- Job: guides the sprung sleeve that presses an ultrasonic probe on a stud below a robot's bottom plate.
- Datum: top face of the 5 mm bottom plate, on the probe's axis; z up.
- Sleeve: acetal, 20 mm diameter, slides 20 mm up from rest. A 25 mm ring on it must land on the guide at z = 31 at rest.
- Spring: 26 mm outside, comes up through a 28 mm hole in the plate, and must seat at z = 6. It presses with 6 to 13 N.
- Plate: four M4 tapped holes at ±15, ±15 mm.
- Travel sensor: flat, 10 mm wide, stands upright 21 mm from the axis on the side away from the wall. Its M3 holes are at z = 16 and 25.
- The probe's shoe has its own ball joint and accepts 4° of lean.
- Damp, with spilt couplant.
- 10 a year.

Sleeve, spring, ring and sensor all need faces that are true to one axis, so I mill the guide from a 42 mm square block of 6061, 31 mm high. The bore and the four screw holes come from one side, and the spring's pocket from the other.

The bore is 20.2 mm. Below it a pocket 28 mm wide and 6 mm deep takes the spring, which leaves 25 mm of guided length. A play of 0.2 mm over 25 mm lets the sleeve lean less than half a degree, well inside what the shoe accepts. The bore's top edge and the pocket's mouth are chamfered 0.3 mm.

Four 4.5 mm holes run the full height, so long M4 screws clamp the block to the plate. The flat side carries the sensor on two M3 threads, 6 mm deep. Powder coat keeps off the damp. The bore and the two M3 threads are masked for it and stay bare: a coat of 0.06 to 0.1 mm a side would narrow the bore by 0.12 to 0.2 mm, and the sleeve could jam.

CAD program (FreeCAD, mm):

```python
"""Probe guide. It stands on the bottom plate."""

import FreeCAD as App
import Part
from FreeCAD import Vector

CLEAR = {2.5: 2.9, 3: 3.4, 4: 4.5, 5: 5.5, 8: 9}
LEAD_IN = 0.3
END_PLATE = 5
HALL_HOLES = (-26, -17)
PROBE_GUIDE = (42, 31)
PROBE_SCREWS = 15
PROBE_POCKET = (28, 6)
PROBE_HALL_Z = 47
SLEEVE_D = 20
PZ = Vector(0, 0, 1)
NY = Vector(0, -1, 0)
NZ = Vector(0, 0, -1)


def square(x, y, z):
    return [Vector(i * x, j * y, z) for i in (-1, 1) for j in (-1, 1)]


def holes(shape, normal, points, d, depth):
    """Holes sunk into a face."""
    return shape.cut([Part.makeCylinder(d / 2, depth, point, normal * -1) for point in points])


def rounded(x, y, r, height):
    box = Part.makeBox(x, y, height, Vector(-x / 2, -y / 2, 0))
    corners = [e for e in box.Edges if e.BoundBox.ZLength > height / 2]
    return box.makeFillet(r, corners)


GUIDE_BORE, GUIDE_TAP = SLEEVE_D + 0.2, 6
GUIDE_SIDE_HOLES = [Vector(0, -PROBE_GUIDE[0] / 2, PROBE_HALL_Z - END_PLATE + z) for z in HALL_HOLES]

wide, high = PROBE_GUIDE
p = rounded(wide, wide, 5, high)
p = holes(p, PZ, [Vector(0, 0, high)], GUIDE_BORE, high)
p = holes(p, NZ, [Vector(0, 0, 0)], *PROBE_POCKET)
p = p.Solids[0]
p = p.makeChamfer(LEAD_IN, [e for e in p.Edges if e.isClosed() and round(e.CenterOfMass.z) in (0, high)])
p = holes(p, PZ, square(PROBE_SCREWS, PROBE_SCREWS, high), CLEAR[4], high)
p = holes(p, NY, GUIDE_SIDE_HOLES, 3, GUIDE_TAP)
p = holes(p, NY, GUIDE_SIDE_HOLES, 2.5, GUIDE_TAP + 2)

result = p
Part.show(result)
```
